On the deck of a battery cart stands a sheet-metal box with radio and logic units inside. Design its lid.

The box measures 346 x 246 mm outside, with 2 mm walls whose top edges are level. Measured from the outside of one long wall, a lug with an M5 thread stands 45 mm in, at the middle of the wall's length and just under the lid. A quarter-inch-wide screwdriver must be enough to open it, and whoever services the units wants to lift the lid straight off. Dust and weld spatter fall on it from above; there is no standing water. The cart brakes and shakes, and the lid must not slide or rattle off. 20 a year.

Spatter and dust come from above, so the lid laps over the walls instead of lying between them. It is a shallow tray, folded from laser-cut 2 mm DC01 and powder coated.

Its outside is 355 x 255 mm, which leaves 2.5 mm between lid and box on each side. That isn't slack for its own sake: the inside of the fold has a 2 mm radius, and the box's walls have to meet the flat sheet, 0.5 mm clear of the bend. Otherwise the lid would ride on its corners.

The rim is 17 mm high and overlaps the walls by 15 mm. It keeps the lid from turning far about its lock, but sliding is stopped by the lock itself: its M5 spindle has 0.25 mm of play in the lid, and the rim has 2.5 mm. The lid weighs only 1.7 kg, so one M5 lock is enough to stop it and to hold it down. Its 5.5 mm hole is on the short axis, 78 mm from the middle, over the lug. With the lock undone, the lid lifts straight off.

The part in build123d (millimetres):

```python
"""Deck box lid, drawn upside down: its top lies on z = 0 and its rim points up. x and y run from its middle, x along the long walls."""

from build123d import *

Z = Vector(0, 0, 1)
UP = (Align.CENTER, Align.CENTER, Align.MIN)
SIDES = (1, -1)
SHEET = 2
CLEAR = {3: 3.4, 4: 4.5, 5: 5.5, 6: 6.6, 8: 9, 10: 11, 12: 13.5, 16: 17.5, 20: 22, 24: 26}  # ISO 273, medium
LID_H = 17
LID_GAP = 0.5
DECK_BOX = (346, 246, 173)
LOCK_IN = 43


def round_bar(diameter, low, high, where=(0, 0), mode=Mode.ADD):
    """A cylinder along z in the open part."""
    with Locations((*where, low)):
        Cylinder(diameter / 2, high - low, align=UP, mode=mode)


def block(xs, ys, zs, mode=Mode.ADD):
    """A box between two values of each axis in the open part."""
    with Locations(tuple(sum(v) / 2 for v in (xs, ys, zs))):
        Box(*(abs(v[1] - v[0]) for v in (xs, ys, zs)), mode=mode)


def bent_section(line, thickness, radius, plane=Plane.XZ):
    """The section of a strip bent along its middle line."""
    points = [Vector(p) for p in line]
    normals = [Z.cross(b - a).normalized() for a, b in zip(points, points[1:])]
    mitres = [(a + b) / (1 + a.dot(b)) for a, b in zip([normals[0], *normals], [*normals, normals[-1]])]
    left, right = ([p + m * (s * thickness / 2) for p, m in zip(points, mitres)] for s in SIDES)
    with BuildSketch(plane, mode=Mode.PRIVATE) as section:
        Polygon(*right, *reversed(left), align=None)
        for k in range(1, len(points) - 1):
            inside, outside = (left, right) if normals[k - 1].cross(normals[k]).Z > 0 else (right, left)
            for corner, r in ((inside[k], radius), (outside[k], radius + thickness)):
                fillet(section.vertices().sort_by_distance(corner)[0], r)
    return section.sketch


def folded_tray(length, width, height):
    """A floor on z = 0 with four walls folded up; the corners are relieved."""
    t, bend = SHEET, 2 * SHEET
    with BuildPart() as tray:
        for span, run, plane in ((length, width, Plane.XZ), (width, length, Plane.YZ)):
            wall = (span - t) / 2
            line = [(-wall, height), (-wall, t / 2), (wall, t / 2), (wall, height)]
            extrude(bent_section(line, t, t, plane), amount=run / 2 - bend, both=True)
        for s in SIDES:
            block((-length / 2, length / 2), (s * width / 2, s * (width / 2 - t)), (bend + t, height))
            block((s * length / 2, s * (length / 2 - t)), (t + 0.3 - width / 2, width / 2 - t - 0.3), (bend + t, height))
    return tray.part


LOCK = (0, SHEET + LOCK_IN - DECK_BOX[1] / 2)
size = DECK_BOX
screws = [LOCK]

lap = 2 * (2 * SHEET + LID_GAP)
with BuildPart() as cover:
    add(folded_tray(size[0] + lap, size[1] + lap, LID_H))
    for point in screws:
        round_bar(CLEAR[5], 0, SHEET, point, Mode.SUBTRACT)

result = cover.part
```
